In a robot's closed base this shelf carries up to 3 kg of electrics and guides the cooling air; 200 a year. From the base's centre, x to the left and y rearward in mm, it is clamped between posts by M6 studs at (±50, −120) and (±108, 136), between side walls at ±171.8 and a rear wall at 261.8. Screw patterns: three ballasts, 267 across at y −231, −189 and −147; inverter, 103 × 120 about (92, −10); computer, 105 × 80 about (−92, −47); earth bar, 69 lengthwise about (0, 30); fuse and two sockets, 47, 109 and 69 across about x −14, 78 and −86 at y 216; circuit board, x −85, 18 and 85 at y 83 and 193. Cables pass 46 mm grommets at (0, −60) and (±130, 176), and air leaves downward at x ±55 and ±115, y −252, −210 and −168. On the rear wall a fan duct, x ±82, comes forward to y 249 at the shelf's height; beside it, at x ±87, the vent panel's two lower M3 screws reach in to y 258.2, with their axes 1.44 mm below the shelf's underside.

One sheet of 1.9 mm DC01, 341 mm wide and 495 mm long, holds everything and takes clinched nuts and standoffs, so each unit can be screwed on from above.

The front end, with the ballasts, hangs out 127 mm ahead of the front posts, so the sheet needs stiffness along its length. Both long edges are bent up 16 mm, which raises the section's second moment from about 195 to some 4,200 mm⁴, roughly twenty times.

The sheet also has to act as a baffle. It ends 1.3 mm from each side wall, and two 80 mm tabs at the rear corners reach out to y = 260, on either side of the fan duct. The side gaps still add up to 2 × 1.3 × 495, about 1,290 mm², and the space behind the rear edge, 343.6 × 13.8 less tabs and duct, leaves another 790 mm². The middle grommet is open, 41 mm wide, which adds some 1,250 mm² round its cables. Together that is about 3,330 mm², more than the 2,940 mm² of all twelve outlets. So foam tape 2 mm thick must go along the outside of both rims, a foam strip of 92 × 15 mm, 10 mm thick, must lie on top of each tab and fill the space between duct, rear wall and side wall, and the middle grommet must have a membrane like the other two. What then stays open is mainly the 1 mm slit ahead of the duct, about 160 mm².

Plain tabs would foul the vent panel's two lower screws, which reach 1.8 mm in past the tabs' edge and would overlap the steel by 0.06 mm. So the inner rear corner of each tab is cut away, 8 mm across and 4 mm deep, which leaves 2.2 mm ahead of the screws' tips. The foam strips cover these cuts. The foam and the middle grommet with its membrane are fitted later, so the model below leaves them out. Eight slots of 50 × 5 mm, between the ballasts, let the air out after it has passed the warm units. The front edge stops at y = −247, which leaves the foremost row of outlets open ahead of it.

All holes are laser-cut in the flat. Zinc plating covers the steel and suits a part that nobody sees.

CAD program (CadQuery, mm):

```python
"""Shelf."""

import cadquery as cq

BRACKET_T = 1.9
CLEAR = {3: 3.4, 4: 4.5, 5: 5.5, 6: 6.6}  # ISO 273, medium
CLINCH = {3: 4.2, 4: 5.4, 5: 6.4}  # holes for self-clinching nuts and standoffs
BIG_GROMMET_HOLE = 46
OUTLET = (50, 5)
OUTLET_XS = (-115, -55, 55, 115)
POSTS = [(50, -120), (-50, -120), (108, 136), (-108, 136)]
SHELF_W, SHELF_Y0, SHELF_Y1, SHELF_RIM = 341, -247, 248, 16
BAFFLE, BAFFLE_X = (80, 12), 124  # the shelf reaches the walls, so that the fan's air must pass inverter, computer and ballasts
TAB_CUT = (8, 4)  # off the inner rear corner of each tab, clear of the vent panel's lower screws
SHELF_WAYS = [(0, -60), (130, 176), (-130, 176)]
BALLAST_YS = (-231, -189, -147)
BALLAST_HOLES = (267, 0)
INVERTER_AT = (92, -10)
INVERTER_HOLES = (103, 120)
COMPUTER_AT = (-92, -47)
COMPUTER_HOLES = (105, 80)
HATCH_ROW = 216  # the fuse and the two sockets lie in one row, within reach behind the vent panel
FUSE_AT = (-14, HATCH_ROW)
FUSE_HOLES = (47, 0)
LAMP_SOCKET_AT = (78, HATCH_ROW)
LAMP_SOCKET_HOLES = (109, 0)
HEAD_SOCKET_AT = (-86, HATCH_ROW)
HEAD_SOCKET_HOLES = (69, 0)
EARTH_AT = (0, 30)
EARTH_HOLES = (69, 0)
BOARD_AT = (0, 138)
BOARD_HOLE_XS, BOARD_HOLE_Y = (-85, 18, 85), 55
SIDES = (1, -1)


def grid(span, at=(0, 0)):
    """The corners of a rectangle about a point, or the ends of a line."""
    return list(dict.fromkeys((at[0] + i * span[0] / 2, at[1] + j * span[1] / 2) for i in SIDES for j in SIDES))


UNIT_SCREW_XY = [*(p for y in BALLAST_YS for p in grid(BALLAST_HOLES, (0, y))), *grid(INVERTER_HOLES, INVERTER_AT),
                 *grid(COMPUTER_HOLES, COMPUTER_AT), *grid(FUSE_HOLES, FUSE_AT), *grid(EARTH_HOLES[::-1], EARTH_AT),
                 *grid(LAMP_SOCKET_HOLES, LAMP_SOCKET_AT), *grid(HEAD_SOCKET_HOLES, HEAD_SOCKET_AT)]
BALLAST_VENT_XY = [(x, (a + b) / 2) for x in OUTLET_XS for a, b in zip(BALLAST_YS, BALLAST_YS[1:])]
BOARD_HOLE_XY = [(x, s * BOARD_HOLE_Y) for x in BOARD_HOLE_XS for s in SIDES]
BOARD_SCREW_XY = [(BOARD_AT[0] + x, BOARD_AT[1] + y) for x, y in BOARD_HOLE_XY]


def trough(width, z, radius):
    """A block over the shelf's length, from z up to the rim, with its two long lower edges rounded."""
    return (
        cq.Workplane("XY", origin=(0, SHELF_Y0, z))
        .box(width, SHELF_Y1 - SHELF_Y0, SHELF_RIM - z, centered=(True, False, False))
        .edges("|Y and <Z")
        .fillet(radius)
    )


holes = {CLINCH[4]: UNIT_SCREW_XY, CLINCH[3]: BOARD_SCREW_XY, CLEAR[6]: POSTS, BIG_GROMMET_HOLE: SHELF_WAYS}

# the bent sheet; the inside radius is one thickness
shelf = trough(SHELF_W, 0, 2 * BRACKET_T).cut(trough(SHELF_W - 2 * BRACKET_T, BRACKET_T, BRACKET_T))

tabs = (
    cq.Workplane("XY")
    .pushPoints(grid((2 * BAFFLE_X, 0), (0, SHELF_Y1)))
    .rect(BAFFLE[0], 2 * BAFFLE[1])
    .extrude(BRACKET_T)
    .edges("|Z")
    .fillet(2)
)
tab_cuts = (
    cq.Workplane("XY")
    .pushPoints(grid((2 * BAFFLE_X - BAFFLE[0], 0), (0, SHELF_Y1 + BAFFLE[1])))
    .rect(2 * TAB_CUT[0], 2 * TAB_CUT[1])
    .extrude(BRACKET_T)
)
vents = cq.Workplane("XY").pushPoints(BALLAST_VENT_XY).slot2D(*OUTLET).extrude(BRACKET_T)
shelf = shelf.union(tabs).cut(tab_cuts).cut(vents)

for d, places in holes.items():
    shelf = shelf.cut(cq.Workplane("XY").pushPoints(places).circle(d / 2).extrude(BRACKET_T))

result = shelf
```
